We need the piece that joins each column of a gantry to a concrete slab; four per machine, 80 a year.

The column's base stands on ten upright M24 threaded rods that start in your part and end 271 mm above the slab. Take the column's centre as datum, with y pointing to the middle of the machine. The rods are at x ±230 and y −970, −665, −360, −55 and 250 mm. Four levelling screws press down on your top face at x ±230, y −825 and 95.

The column brings 20 kN down. When the machine runs into its end buffers, add 19 kN sideways along x and a tilting moment of about 30 kN·m about y. The slab may be drilled anywhere. The hall is dry.

The tilting moment decides this part. Across rods 460 mm apart it pulls 65 kN on one row, or 13 kN a rod. I tap the rods straight into 25 mm plate, which gives M24 about one diameter of thread and needs no welding.

The anchors have to stand outside the rods. Ten 13.5 mm holes for M12 anchors lie at x ±300, in five rows 350 mm apart. The plate presses on the slab under the pushed row of rods, 530 mm from the pulled anchors. Without any help from the column's weight, the pulled row takes 30 / 0.53 = 57 kN, about 11 kN an anchor; that is to be checked against the slab. The 70 mm step from rods to anchors bends the plate to only about 26 MPa.

The outline is 680 by 1,560 mm, which leaves 40 mm beside the anchors and 80 mm beyond them. S235 plate is laser-cut, drilled and tapped. The corners are rounded to 25 mm.

The model, in CadQuery:

```python
"""Floor plate.

The origin is the middle of its underside, which lies at y = -335 from the column's centre.
"""

import cadquery as cq


def grid(xs, ys):
    return [(x, y) for x in xs for y in ys]


def pair(half, middle=0):
    return (middle - half, middle + half)


def row(count, pitch, middle=0):
    return [middle + (k - (count - 1) / 2) * pitch for k in range(count)]


def shifted(points, by):
    return [(x + by[0], y + by[1]) for x, y in points]


CLEAR = {5: 5.5, 6: 6.6, 8: 9, 10: 11, 12: 13.5, 16: 17.5, 20: 22, 24: 26}
FLOOR_W, FLOOR_L, FLOOR_T, FLOOR_Y, PLATE_R = 680, 1560, 25, -335, 25
ANCHORS = grid(pair(300), row(5, 350, FLOOR_Y))
STUDS = grid(pair(230), row(5, 305, -360))

result = (
    cq.Workplane("XY")
    .box(FLOOR_W, FLOOR_L, FLOOR_T, centered=(True, True, False))
    .edges("|Z")
    .fillet(PLATE_R)
    .faces(">Z")
    .workplane(origin=(0, 0, 0))
    .pushPoints(shifted(STUDS, (0, -FLOOR_Y)))
    .hole(24)
    .pushPoints(shifted(ANCHORS, (0, -FLOOR_Y)))
    .hole(CLEAR[12])
)
```
